For a mecanum wheel 65 in diameter and 30.5 wide, design the half of the hub that faces outward; 8,000 a year go into indoor robot cars. From the wheel's centre, with z outward along the axle, nine steel pins of 2 x 34 have their middles at z 0 on radius 26, 40 degrees apart, each rising outward at 45 degrees as one goes anticlockwise seen from outside, and each carrying a free-turning barrel 27 long, 13 thick in the middle and 9.9 at its ends, whose nylon core is 28.8 long; this half holds the pins' outer ends, must keep them in place while the wheel is still open, and takes its share of 4.9 N on one roller. The inner half meets it at z 0 and brings five 2.2 mm tapping screws, evenly spaced on radius 10.3 with one at the same angle as a pin's middle, that reach z 3.9, and a cap fills the outer face with a disc of 29.6 from z 6.8 and a 7.4 mm sleeve down the axle.

Nine slanted pockets in one piece call for moulding, and 8,000 a year pay for the tool. ABS is tough enough for a few newtons and takes tapping screws.

Nine lobes reach out between the barrels to hold the pins' ends. They stop 1.3 inside the tread, so the hub stays off a flat floor, and clear each barrel by 0.9. The pockets are 1.92 wide and grip the 2 mm pins while the wheel is open; their mouths flare by 15 degrees to guide the pins in. Pockets and barrel rooms all open toward the wheel's middle, so the mould parts at the lobes' widest line and needs no slides.

A drum of 34 diameter joins the halves. Five bosses take the screws, and their ends stand 1 proud as spigots that centre the inner half; a small key sets its angle. The floor is 1.8 thick, the rim is cored from inside, and a dish 30 wide takes the cap.

The model, in CadQuery:

```python
"""Outer hub A."""

import math
import cadquery as cq

WHEEL_D = 65
WHEEL_W = 30.5
ROLLERS = 9
ROLLER_ANGLE = 45
ROLLER_CIRCLE = 26  # radius to the middle of each pin
TYRE_L, TYRE_END_D = 27, 9.9
CORE_L = 28.8
ROLLER_PLAY, ROLLER_CLEAR = 0.4, 0.9  # at each end, with room for the nylon core to swell, and all round the barrel
PIN_D, PIN_L, PIN_CHAMFER = 2, 34, 0.2
POCKET_GRIP = PIN_D - 0.08
POCKET_PLAY, POCKET_END_PLAY, POCKET_THROAT, POCKET_LEAD = 0.06, 0.1, 9.7, 15  # below its throat a pocket flares by so many degrees
HUB_PARTING = 11
LOBE = [
    (HUB_PARTING, [(23.2, 4.6), (24.0, 7.1), (27.1, 7.8), (28.9, 10.1), (28.3, 13.0), (25.9, 15.1), (22.4, 16.3), (18.6, 17.3)]),
    (12.5, [(22.4, 4.8), (23.2, 7.4), (26.8, 8.2), (28.6, 10.2), (28.0, 12.8), (25.6, 14.8), (22.0, 15.8), (18.0, 16.5)]),
    (13.8, [(21.0, 5.2), (21.8, 8.0), (25.9, 9.0), (27.8, 10.6), (27.6, 12.6), (25.2, 14.3), (21.0, 15.0), (16.8, 15.5)]),
    (14.8, [(19.0, 5.8), (19.4, 9.2), (23.2, 10.3), (24.8, 11.1), (24.7, 12.0), (22.8, 12.8), (19.0, 13.6), (15.1, 14.1)]),
]
RING_R, DISH_R = 19.2, 17.9  # the flat ring on each face, and the dish inside it
SEAT_R, SEAT_H, DRUM_R = 15, 3, 17
HUB_FLOOR, HUB_WALL = 6.5, 1.8
HOLLOW = [(20.4, 7), (20, 12.2), (19, 13), (18.2, 13), (18.2, 16)]  # the rim is cored from inside
HUB_SCREWS, HUB_SCREW_R = 5, 10.3
BOSS_D = 4.6
BOSS_SPIGOT = 1
CAP_H = 5.5
CAP_SLEEVE_D = 7.4
CAP_GAP = 0.3
CAP_Z = HUB_FLOOR + CAP_GAP


def polar(r, angle):
    return r * math.cos(math.radians(angle)), r * math.sin(math.radians(angle))


def turned(*points):
    """A section (radius, height) revolved about z."""
    return cq.Workplane("XZ").polyline(points).close().revolve(360, (0, 0, 0), (0, 1, 0))


def rim_level(z, points):
    """The lobed rim's outline at one height."""
    ring = [
        cq.Vector(*polar(math.hypot(x, y), math.degrees(math.atan2(y, x)) + 360 / ROLLERS * k), z)
        for k in range(ROLLERS)
        for x, y in points
    ]
    edge = cq.Edge.makeSpline(ring, periodic=True, parameters=list(range(len(ring) + 1)))
    return cq.Wire.assembleEdges([edge])


def rim_levels(upper):
    """The rim's outlines from its widest level to the face, or to the underside."""
    return [rim_level(z, points) for z, points in LOBE] if upper else [rim_level(2 * HUB_PARTING - z, points) for z, points in LOBE[:3]]


def pin_pocket(width):
    """Slot for the end of a pin: a roof along the pin, a stop for its tip, and three walls that flare at the mouth."""
    along, across = cq.Vector(*polar(1, ROLLER_ANGLE)), cq.Vector(*polar(1, ROLLER_ANGLE + 90))
    corner = along * (PIN_L / 2 + POCKET_END_PLAY) + across * (PIN_D / 2 + POCKET_PLAY)
    back = (along * (PIN_L / 2) - across * (PIN_D / 2 - PIN_CHAMFER)).x + POCKET_PLAY
    mouth, top, draft = 7, 13.5, 0.02
    flare = (POCKET_THROAT - mouth) * math.tan(math.radians(POCKET_LEAD))
    length = 3 * back / 4
    middle = back + draft + flare - length / 2
    mouth_section = cq.Sketch().rect(width + 2 * (draft + flare), length).vertices().fillet(0.6 + flare)
    throat_section = cq.Sketch().rect(width + 2 * draft, length - 2 * flare).vertices().fillet(0.6)
    lead = (
        cq.Workplane("XY", origin=(ROLLER_CIRCLE, middle, mouth))
        .placeSketch(mouth_section)
        .extrude(POCKET_THROAT - mouth, taper=POCKET_LEAD)
    )
    grip = (
        cq.Workplane("XY", origin=(ROLLER_CIRCLE, middle, POCKET_THROAT))
        .placeSketch(throat_section)
        .extrude(top - POCKET_THROAT, taper=0.6)
    )
    roof = (
        cq.Workplane("YZ", origin=(ROLLER_CIRCLE, 0, 0))
        .polyline([(p.x, p.y) for p in (corner, corner - along * 6, corner - along * 6 - across * 6, corner - across * 6)])
        .close()
        .extrude(width, both=True)
    )
    return lead.union(grip).intersect(roof)


def roller_rooms(pocket):
    """What each roller and the end of its pin take out of a lobe; the room follows the barrel, and both are open toward the wheel's middle."""
    along, end = cq.Vector(0, *polar(1, ROLLER_ANGLE)), CORE_L / 2 + ROLLER_PLAY
    crown = WHEEL_D / 2 - ROLLER_CIRCLE
    sections = []
    for far in (0, end / 2, end):
        r = crown - (crown - TYRE_END_D / 2) * (2 * far / TYRE_L) ** 2 + ROLLER_CLEAR
        plane = cq.Plane(cq.Vector(ROLLER_CIRCLE, 0, 0) + along * far, cq.Vector(1, 0, 0), along)
        sections.append(
            cq.Workplane(plane)
            .moveTo(-r, 0)
            .threePointArc((0, -r), (r, 0))
            .lineTo(r + 0.5, 9)
            .lineTo(-r - 0.5, 9)
            .close()
            .val()
        )
    room = cq.Workplane(obj=cq.Solid.makeLoft(sections)).union(pin_pocket(pocket)).solids().val()
    return [room.moved(cq.Location((0, 0, 0), (0, 0, 1), 360 / ROLLERS * k)) for k in range(ROLLERS)]


def hub_dish():
    """The section of a hub half's face, from the ring down to the floor."""
    face = WHEEL_W / 2
    return [(RING_R + 0.5, face - 0.8), (RING_R, face), (DISH_R, face), (SEAT_R + 0.3, CAP_Z + CAP_H), (SEAT_R, HUB_FLOOR + SEAT_H), (SEAT_R, HUB_FLOOR), (0, HUB_FLOOR)]


def hub_hollow():
    return turned((0, HOLLOW[0][1]), *HOLLOW, (0, HOLLOW[-1][1]))


def hub_shell(pocket):
    """What all hub halves share: lobed rim with the pins' pockets, dish and drum. Right-handed."""
    under = HUB_FLOOR - HUB_WALL
    rim = (
        cq.Workplane(obj=cq.Solid.makeLoft(rim_levels(True)))
        .union(cq.Workplane(obj=cq.Solid.makeLoft(rim_levels(False))))
        .cut(hub_hollow())
    )
    rim = cq.Workplane(obj=rim.val().cut(*roller_rooms(pocket)).clean())
    return rim.union(
        turned(*hub_dish(), (0, under), (SEAT_R + 0.2, under), (SEAT_R + 0.3, 0), (DRUM_R - 0.1, 0), (DRUM_R + 0.1, 11.5), (18.9, 13.4), (RING_R + 0.3, 13.4))
    )


under = HUB_FLOOR - HUB_WALL
hub = hub_shell(POCKET_GRIP)

# bosses, whose ends locate the inner half
boss = cq.Solid.makeCone(BOSS_D / 2, BOSS_D / 2 + 0.1, under + BOSS_SPIGOT)
bore = cq.Solid.makeCone(0.92, 0.85, under + BOSS_SPIGOT + 0.4)
screws = cq.Workplane("XY", origin=(0, 0, -BOSS_SPIGOT)).polarArray(HUB_SCREW_R, 0, 360, HUB_SCREWS)
hub = hub.union(screws.eachpoint(lambda loc: boss.moved(loc), True))
hub = hub.cut(screws.eachpoint(lambda loc: bore.moved(loc), True))

# guides the cap's sleeve
hub = hub.union(cq.Workplane(obj=cq.Solid.makeCone(CAP_SLEEVE_D / 2 + 1.4, CAP_SLEEVE_D / 2 + 1.5, under)))
hub = hub.cut(cq.Workplane(obj=cq.Solid.makeCone(CAP_SLEEVE_D / 2 + 0.25, CAP_SLEEVE_D / 2 + 0.15, HUB_FLOOR)))

# key that clocks the halves
key = cq.Workplane("XY", origin=(-(SEAT_R + DRUM_R + 0.2) / 2, 0, 0)).rect(1.3, 3).extrude(-1.2, taper=2)
hub = hub.union(key)

result = hub
```
